In a quadcopter's rotor drive this gear takes the motor's torque from a brass pinion and passes it to the rotor shaft at 5,000 rpm: 0.045 N m at full throttle and 0.08 N m for half a second if a blade is blocked. Its underside rests on a 4.4 mm collar of the 3 mm steel shaft, which is the datum; the shaft is knurled to 3.25 mm over the first 9.8 mm above it, and the propeller is clamped down on the gear's upper end at 12.8 mm. The pinion has 10 teeth of module 0.5, 20°, with a profile shift of +0.3, stands 17.5 mm away with teeth from -0.2 to 4.8 mm, and enters from below, while a fixed cap leaves a space 31.9 mm across and 4.6 mm high, with a 9.6 mm hole in its middle; 240,000 a year.

The centre distance and the pinion fix 60 teeth with a shift of -0.3, which makes the gear 30.7 mm across and leaves 0.6 mm inside the cap. Acetal runs quietly on brass without grease and moulds accurately.

The teeth are 4 mm wide. Blocked, they carry 0.08 / 0.015 = 5.3 N, only a few MPa at the root. Their lower edge has a 0.5 mm chamfer, so the pinion slides into mesh from below.

Behind a 1.6 mm rim the disc thins to a 1.4 mm web with five holes. This saves weight, and the thin web keeps sections even. The holes let the rim shrink slightly out of round. The teeth are thinned by 0.1 mm, so a high spot could stand out by 0.1 / (2 tan 20°) = 0.14 mm before the flanks jam, but its tips touch the pinion's root first, at 17.5 - 15.35 - 2.025 = 0.125 mm; that is the room for run-out.

A 7.6 mm hub rises through the cap to 12.8 mm and carries the propeller's clamping force down to the collar. The bore is reamed to 3.07 mm: it slides over the plain shaft, and only the knurl bites, by up to 0.18 mm. A flared mouth leads it on.

The part in CadQuery (millimetres):

```python
"""Main gear. Its axis is z; its underside, which rests on the shaft's collar, lies at z = 8.2."""

from math import acos, cos, degrees, pi, radians, sin, tan
import cadquery as cq

UP, DOWN = 1, -1
SLEEVE_FROM = 21
HUB_BORE, HUB_MOUTH = 3.07, 4  # propeller and main gear are reamed through and countersunk where they meet
MODULE = 0.5
GEAR_TEETH = 60
SHIFT = 0.3
GEAR_BACKLASH = 0.1
GEAR_Z, GEAR_HUB_D, GEAR_RIM_R, GEAR_WEB = (8.2, 12.2), 7.6, 12.6, 1.4
TOOTH_CHAMFER = 0.5  # leads the pinion into mesh from below
GEAR_HOLES = (8.2, 5.5, 5)  # circle radius, diameter, count


def polar(radius, angle):
    return radius * cos(radians(angle)), radius * sin(radians(angle))


def spaced(first, last, count):
    return [first + (last - first) * k / (count - 1) for k in range(count)]


def boss(d, root, tip, draft=0.6):
    """Round boss or core pin on the axis from root to tip, d across at the tip."""
    height = abs(tip - root)
    big = d / 2 + height * tan(radians(draft))
    way = UP if tip > root else DOWN
    return cq.Workplane(obj=cq.Solid.makeCone(big, d / 2, height, cq.Vector(0, 0, root), cq.Vector(0, 0, way)))


GEAR_D = MODULE * (GEAR_TEETH + 2 - 2 * SHIFT)


def teeth(plane, count, shift, backlash, tip_d):
    """The outline of an involute spur gear with a tooth on +x."""
    pitch = MODULE * count / 2
    base, tip, root = pitch * cos(radians(20)), tip_d / 2, pitch - MODULE * (1.25 - shift)
    involute = lambda angle: tan(angle) - angle
    half = lambda r: degrees((pi / 2 + 2 * shift * tan(radians(20)) - backlash / MODULE) / count + involute(radians(20)) - involute(acos(base / r)))
    flank = spaced(root, tip, 4)
    outline = plane.moveTo(*polar(root, -half(root)))
    for k in range(count):
        middle, following = 360 * k / count, 360 * (k + 1) / count
        rising, falling = ([polar(r, middle + way * half(r)) for r in flank] for way in (-1, 1))
        outline = (
            outline.spline(rising[1:], includeCurrent=True)
            .threePointArc(polar(tip, middle), falling[-1])
            .spline(falling[-2::-1], includeCurrent=True)
            .threePointArc(polar(root, (middle + following) / 2), polar(root, following - half(root)))
        )
    return outline.close()


low, high = GEAR_Z
middle = (low + high) / 2
circle, hole, count = GEAR_HOLES
underside = cq.Workplane("XY", origin=(0, 0, low))

gear = teeth(underside, GEAR_TEETH, -SHIFT, GEAR_BACKLASH, GEAR_D).extrude(high - low)
gear = gear.intersect(boss(GEAR_D - 2 * TOOTH_CHAMFER, high, low, draft=45))
for face, side in ((low, DOWN), (high, UP)):
    gear = gear.cut(boss(2 * GEAR_RIM_R, face, middle + side * GEAR_WEB / 2, draft=3))
gear = gear.union(boss(GEAR_HUB_D, middle, SLEEVE_FROM)).union(boss(GEAR_HUB_D, middle, low))

holes = cq.Workplane("XY", origin=(0, 0, low)).polarArray(circle, 0, 360, count).circle(hole / 2).extrude(high - low)
bore = cq.Workplane("XY", origin=(0, 0, low)).circle(HUB_BORE / 2).extrude(SLEEVE_FROM - low)
gear = gear.cut(holes).cut(bore)
gear = gear.cut(boss(HUB_BORE, low, low + 0.8, draft=15))  # lead-in for the knurl
gear = gear.cut(boss(HUB_BORE, SLEEVE_FROM, SLEEVE_FROM - (HUB_MOUTH - HUB_BORE) / 2, draft=45))

result = gear
```
